Robot battery, 10 kg, 196 wide and 276 long: it slides in from the rear and needs something to guide and hold it. The origin is the centre line, at the top of the cross-beams, in the plane where the battery's ears seat; y runs forward.

Two steel beams support y −51 to 57 and y 321 to 397. The rear one is open from y −35 to 33 between x ±106, the front one from y 347 to 375 between x ±90. They have M6 threads at x ±60, y 45 and 334. The battery's underside rides 10 above them on two plastic runners, 12 wide, at x ±90. The runners are screwed down with M3 at y 84 and 244, and their height can suit you. At the front they hook over a ledge on the battery and hold that end down. The ears are 38 high, with M5 screws driven forward at x ±113, 41 up. Frame posts stand from x ±110 outward at y 141 to 167, and side walls at x ±135.

Shocks reach 3 g in any direction. Build quantity: 60 a year.

One blank of 2 mm 5052-H32, laser cut and bent, can be floor, guides and ear seats together.

Between the beams lies a gap of 264 mm. Each side carries 147 N at 3 g, so the moment is 147 × 264 / 8 = 4,850 N mm. A flat strip 21 wide would see about 350 MPa and fail. With its edge bent up into a lip, 20 mm above the beams, it sees about 25. The lips stand 198 apart and so also guide the battery, with 1 mm a side, and their outsides clear the posts by 9.

At the rear the lips rise and turn outward into tabs 38 high, with clinched M5 nuts. A 3 g pull puts 147 N on each ear, 12 mm from the bend: 1,760 / 25 = 70 MPa.

Clinched M3 nuts take the runners' screws. The middle of the floor carries nothing, so it is cut out between the runners.

CAD program (CadQuery, mm):

```python
"""Battery tray. Bolted across both beams. Its lips guide the battery past the posts, and end in tabs for the battery's ears. The brief's origin lies at x 0, y -359, z 190 here."""

import cadquery as cq
from cadquery.selectors import NearestToPointSelector

SIDES = (-1, 1)  # left, right
CLEAR = {3: 3.4, 4: 4.5, 5: 5.5, 6: 6.6, 8: 9}
CLINCH_HOLE = {3: 4.2, 4: 5.4, 5: 6.4}
PLATE = 3
BEAM_T = 6
TUBE = 25
RAIL_Z = 159
BEAM_Z = RAIL_Z + TUBE
BEAM_TOP = BEAM_Z + BEAM_T
BATTERY = (196, 276, 140)
BATTERY_Y = -224
BATTERY_EAR = (113, 31, 38)  # x and height of its hole, and its width
TRAY_T, TRAY_PLAY, TRAY_LIP, TRAY_FRONT = 2, 1, 20, -13
RUNNER_X = 90
RUNNER_H = 8
RUNNER_SCREWS = (-115, -275)
BATTERY_BOLTS = [(s * 60, y) for y in (-25, -314) for s in SIDES]

TRAY_Z, TRAY_HALF = BEAM_TOP + TRAY_T, BATTERY[0] / 2 + TRAY_PLAY
BATTERY_Z = TRAY_Z + RUNNER_H  # the battery's underside
BATTERY_REAR = BATTERY_Y - BATTERY[1] / 2
RUNNER_HOLES = [(s * RUNNER_X, y) for s in SIDES for y in RUNNER_SCREWS]

(x, z, width), face, bend = BATTERY_EAR, BATTERY_REAR + PLATE, 2 * TRAY_T
rear, side, lip, low, top = face + bend, TRAY_HALF + TRAY_T, BEAM_TOP + TRAY_LIP, BATTERY_Z + z - width / 2, BATTERY_Z + z + width / 2
heel = rear + TRAY_T

# floor and cheeks: the side profile, rounded along its bends and hollowed
trough = (
    cq.Workplane("XY", origin=(0, 0, TRAY_Z))
    .box(2 * TRAY_HALF, 2 * abs(face), top - BEAM_TOP, centered=(True, True, False))
    .edges("|Y and <Z")
    .fillet(TRAY_T)
)
tray = (
    cq.Workplane("YZ")
    .polyline([(heel, BEAM_TOP), (TRAY_FRONT, BEAM_TOP), (TRAY_FRONT, lip), (rear + 60, lip), (rear + 20, top), (heel, top)])
    .close()
    .extrude(side, both=True)
    .edges(NearestToPointSelector((0, TRAY_FRONT, lip)))
    .fillet(4)
    .edges(NearestToPointSelector((0, rear + 60, lip)))
    .fillet(10)
    .edges(NearestToPointSelector((0, rear + 20, top)))
    .fillet(10)
    .edges("|Y and <Z")
    .fillet(bend)
    .cut(trough)
)

# tabs for the battery's ears
tab = (
    cq.Workplane("XY", origin=(0, 0, low))
    .polyline([(TRAY_HALF, heel), (TRAY_HALF, face), (x + 9, face), (x + 9, face + TRAY_T), (side, face + TRAY_T), (side, heel)])
    .close()
    .extrude(width)
    .edges(NearestToPointSelector((TRAY_HALF, face, BATTERY_Z + z)))
    .fillet(bend)
    .edges(NearestToPointSelector((side, face + TRAY_T, BATTERY_Z + z)))
    .fillet(TRAY_T)
)
ear_hole = cq.Workplane("XZ", origin=(x, face, BATTERY_Z + z)).circle(CLINCH_HOLE[5] / 2).extrude(-TRAY_T)
tab = tab.cut(ear_hole)
tray = tray.union(tab).union(tab.mirror("YZ"))

# window and holes in the floor
window_rear, window_front = BATTERY_BOLTS[2][1] + 12, BATTERY_BOLTS[0][1] - 12
floor = cq.Workplane("XY", origin=(0, 0, BEAM_TOP))
window = (
    floor.center(0, (window_rear + window_front) / 2)
    .rect(2 * (RUNNER_X - 10), window_front - window_rear)
    .extrude(TRAY_T)
    .edges("|Z")
    .fillet(12)
)
tray = tray.cut(window)
for points, d in ((BATTERY_BOLTS, CLEAR[6]), (RUNNER_HOLES, CLINCH_HOLE[3])):
    holes = cq.Workplane("XY", origin=(0, 0, BEAM_TOP)).pushPoints(points).circle(d / 2).extrude(TRAY_T)
    tray = tray.cut(holes)

result = tray
```
